This bracket joins the gripper's palm to the wrist joint of a small robot arm, on one side only. Datum: wrist axis; x forward, y down, z = 0 on the bracket's outer face, z toward the wrist.

- Wrist shell: face at z = 13, with a 23.6 mm opening.
- Bearing 17 × 26 × 5 mm, inner ring from z = 14.5 to 19.5; its face may be touched up to 19.6 mm.
- Servo horn against the ring: 19 mm disc, four 2.2 mm screws on 11.6 mm, a 5.8 mm central rim. The servo's centre screw is driven from outside.
- Palm frame: a wall bearing at x = 21, from y = −19.3 to 5.5. It has a V groove 2.1 deep at y = −9, running from z = 1.8 to the wall's inner edge, and two 2.9 mm screws at z = 6, y = −14 and −4.
- Torque: 0.18 N m held, 0.54 at stall, both ways.
- Indoors, 50 a year.

The bracket is a disc of 22 mm radius, 12.2 mm thick, cut flat at x = 21 for the palm. Its upper front corner is filled out, so that the flat backs the palm's whole wall.

A V key 2 mm high seats in the palm's groove and sets the height. The two screws then only pull. At stall, with the palm prying about its upper edge, the harder-worked screw sees roughly 540 × 15.3 / (15.3² + 5.3²) = 32 N, in a pilot 9 mm deep.

Toward the wrist stand a 19.6 mm collar and a 16.9 mm spigot. The spigot ends 0.2 mm short of the ring's far face, so the horn clamps the ring against the collar. A 6 mm bore gives a driver access to the servo.

It prints in PLA on its outer face with the spigot up. A curved pocket behind a 2 mm skin saves plastic where nothing is carried.

CAD program (OpenSCAD, mm):

```openscad
// Wrist bracket. The disc with the screw hole, which joins the palm to the wrist; x runs forward from the wrist axis and y down, z = 0 is its outer face.

$fn = 192;
eps = 0.01;

PALM_ABOVE = 19;
LEAD_IN = 0.5;  // chamfers of seats and spigots
BREAK = 0.3;  // chamfers of small holes and edges on the bed
SNUG = 0.1;  // on a bearing's seat or spigot and a horn's pocket: it prints line to line, and the screws draw it home without play
CLAMP = 0.2;  // left open beside a bearing's ring, so that the screws squeeze the ring
SMALL_DISC_PCD = 11.6;

// 6803 bearing
BEARING_BORE = 17;
BEARING_WIDTH = 5;
BEARING_COLLAR = 19.6;  // touches the inner ring only
BEARING_LIP = 1.5;  // what covers the outer ring

ST22_PILOT = 1.7;
ST29_PILOT = 2.3;
PILOT_DEPTH = 9;
SMALL_GAP = 0.8;
SMALL_BORE = 6;
SMALL_PILOT_DEPTH = 6;
FORE_W = 30;
POCKET_WALL = 2.4;
SKIN = 2;
BRACKET_OUT = 28;
BRACKET_R = 22;
BRACKET_FRONT = 21;
BRACKET_KNEE = 122;
BRACKET_CORNER = 1.5;
BRACKET_SCREW_X = 22;
BRACKET_SCREW_Z = [-5, -15];
KEY = 2;
BRACKET_POCKET = [35, 180];  // start and sweep

SMALL_COLLAR = SMALL_GAP + BEARING_LIP;
SPIGOT_L = SMALL_COLLAR + BEARING_WIDTH - CLAMP;
BRACKET_IN = FORE_W / 2 + SMALL_GAP;
KEY_Z = (BRACKET_SCREW_Z[0] + BRACKET_SCREW_Z[1]) / 2;

thick = BRACKET_OUT - BRACKET_IN;
key = -PALM_ABOVE - KEY_Z;

function polar(r, angle) = [r * cos(angle), r * sin(angle)];

function arc(r, start, sweep, n = $fn) =
    [for (i = [0:n]) polar(r, start + sweep * i / n)];

// A hole down from z = 0, with its lead-in.
module bore(d, depth, lead_in = BREAK) {
    rotate_extrude()
        polygon([
            [0, eps], [d / 2 + lead_in, eps], [d / 2 + lead_in, 0],
            [d / 2, -lead_in], [d / 2, -depth], [0, -depth]
        ]);
}

// Collar and spigot for a 6803 bearing. The horn that is screwed to its end overlaps the inner ring and clamps it against the collar.
module small_spigot() {
    r = (BEARING_BORE - SNUG) / 2;
    rotate_extrude()
        polygon([
            [0, -eps], [BEARING_COLLAR / 2, -eps], [BEARING_COLLAR / 2, SMALL_COLLAR],
            [r, SMALL_COLLAR], [r, SPIGOT_L - LEAD_IN], [r - LEAD_IN, SPIGOT_L], [0, SPIGOT_L]
        ]);
}

// The way to a horn's centre screw, and the pilot holes for its four.
module small_horn_holes(depth) {
    bore(SMALL_BORE, depth);
    for (k = [0:3])
        rotate(45 + 90 * k)
            translate([SMALL_DISC_PCD / 2, 0, -SMALL_PILOT_DEPTH])
                cylinder(d = ST22_PILOT, h = SMALL_PILOT_DEPTH + eps);
}

module outline() {
    knee = polar(BRACKET_R, -BRACKET_KNEE);
    chin = acos(BRACKET_FRONT / BRACKET_R);
    slope = atan2(-BRACKET_R - knee[1], BRACKET_FRONT - knee[0]);
    hull() {
        polygon(arc(BRACKET_R, chin, 360 - BRACKET_KNEE - chin));
        // rounded corner, tangent to the front and to the edge from the knee
        translate([
            BRACKET_FRONT - BRACKET_CORNER,
            -BRACKET_R + BRACKET_CORNER * (1 / cos(slope) - tan(slope))
        ])
            circle(BRACKET_CORNER);
    }
}

module plate() {
    hull() {
        linear_extrude(thick) offset(delta = -BREAK) outline();
        translate([0, 0, BREAK]) linear_extrude(thick - BREAK) outline();
    }
}

module pocket() {
    inner = BEARING_COLLAR / 2 + LEAD_IN;
    outer = BRACKET_R - POCKET_WALL;
    start = BRACKET_POCKET[0];
    sweep = BRACKET_POCKET[1];
    linear_extrude(thick) {
        polygon(concat(arc(outer, start, sweep), arc(inner, start + sweep, -sweep)));
        for (a = [start, start + sweep])
            rotate(a) translate([(inner + outer) / 2, 0]) circle(d = outer - inner);
    }
}

difference() {
    union() {
        plate();
        // V key into the palm frame
        translate([0, 0, SKIN])
            linear_extrude(thick - SKIN)
                polygon([
                    [BRACKET_FRONT - 1, key - KEY - 1],
                    [BRACKET_FRONT + KEY, key],
                    [BRACKET_FRONT - 1, key + KEY + 1]
                ]);
        translate([0, 0, thick]) small_spigot();
    }
    translate([0, 0, SKIN]) pocket();
    translate([0, 0, thick + SPIGOT_L]) small_horn_holes(thick + SPIGOT_L + eps);
    for (z = BRACKET_SCREW_Z)
        translate([BRACKET_FRONT, -PALM_ABOVE - z, BRACKET_OUT - BRACKET_SCREW_X])
            rotate([0, 90, 0])
                bore(ST29_PILOT, PILOT_DEPTH);
}
```
